Dust and swarf must stay out of a slide's body, whose top has a 69 mm wide opening along its length. This part closes it while the slider moves.

Datum: the flat lips beside the opening, and the centreline. Magnets 6 wide, flush in the lips at ±39.3, hold the part down. Each end is clamped by two M4 screws at ±36 across; the pairs are 565.5 apart. The clamps are 11 wide, centred on the screws. Inside the slider the part rises 12 mm: 20° slopes, four bends of 60 mm radius, and a level stretch between. There it passes between walls 92 apart.

The slider runs at 500 mm/s, about 2,500 km a year, and the bends travel with it. Fitters need to draw out slack. Operators replace it themselves. Indoors, dry, 5 to 40 °C. Annual quantity 1,200, plus spares.

It has to be springy, resist rust and still be held by magnets. Hard-rolled 301 stainless does all three; soft 304 is hardly magnetic.

Bending decides the thickness. At 0.15 mm on a 60 mm radius the surface sees 190,000 x 0.15 / 120 = 237 MPa, low for spring-hard steel that bends at every pass. Twice the thickness would double that.

The width is 90. It overlaps each lip by 10.5, covers the magnets fully, and leaves 1 mm each side between the slider's walls.

It is made flat, and the slider springs the bends into it. The rise uses up about 3.4 mm, so the blank is about 580 long for the 576.5 between the clamps' outer edges. Slit strip with rounded edges only needs cropping and four punched slots. They are 6 x 4.5, long along the strip, so an M4 screw leaves 1 mm each way to draw out slack.

The part in OpenSCAD (millimetres):

```openscad
// Sealing strip. As it lies, about the slider's middle: the flat strip is sprung over the strip guides.

$fn = 96;
eps = 0.01;

TOP = 62;  // the lips that the strip lies on
IDLE_T = 14;
BODY_L = 552;
BLOCK_T = 12;
BLOCK_X = IDLE_T + BODY_L;
SLIDER_X = 320;
CLEAR_4 = 4.5;  // clearance hole
CLAMP_X = 6.5;
CLAMP_Y = 36;
CLAMP_W = 11;
STRIP_W = 90;
STRIP_T = 0.15;
STRIP_X = [CLAMP_X, BLOCK_X + BLOCK_T / 2];  // the clamp screws
STRIP_SLOT = 6;
CREST = 42;
RISE = 12;
BEND_R = 60;
SLOPE = 20;
BEND_STEP = 1;  // degrees per facet of the bends
SIDES = [-1, 1];

STRIP_ENDS = [STRIP_X[0] - CLAMP_W / 2 - SLIDER_X, STRIP_X[1] + CLAMP_W / 2 - SLIDER_X];
FOOT = CREST + (2 * BEND_R + STRIP_T) * tan(SLOPE / 2) + RISE / tan(SLOPE);  // where the strip is flat again

function reversed(points) = [for (i = [len(points) - 1 : -1 : 0]) points[i]];

// Points (x, z) of a line that lies lift above the strip's underside, where it comes down from the slider.
function strip_way(lift) =
    let (upper = BEND_R + lift, lower = BEND_R + STRIP_T - lift)
    concat(
        [for (a = [0 : BEND_STEP : SLOPE])
            [CREST + upper * sin(a), TOP + RISE - BEND_R + upper * cos(a)]],
        [for (a = [SLOPE : -BEND_STEP : 0])
            [FOOT - lower * sin(a), TOP + BEND_R + STRIP_T - lower * cos(a)]]
    );

function strip_line(lift) =
    let (way = strip_way(lift))
    concat(
        [[STRIP_ENDS[0], TOP + lift]],
        [for (p = reversed(way)) [-p[0], p[1]]],
        way,
        [[STRIP_ENDS[1], TOP + lift]]
    );

module slot(length, width) {
    hull()
        for (side = SIDES)
            translate([side * (length - width) / 2, 0])
                circle(d = width);
}

difference() {
    rotate([90, 0, 0])
        linear_extrude(STRIP_W, center = true)
            polygon(concat(strip_line(0), reversed(strip_line(STRIP_T))));

    // slots, to draw out the slack
    for (x = STRIP_X, side = SIDES)
        translate([x - SLIDER_X, side * CLAMP_Y, TOP - eps])
            linear_extrude(STRIP_T + 2 * eps)
                slot(STRIP_SLOT, CLEAR_4);
}
```
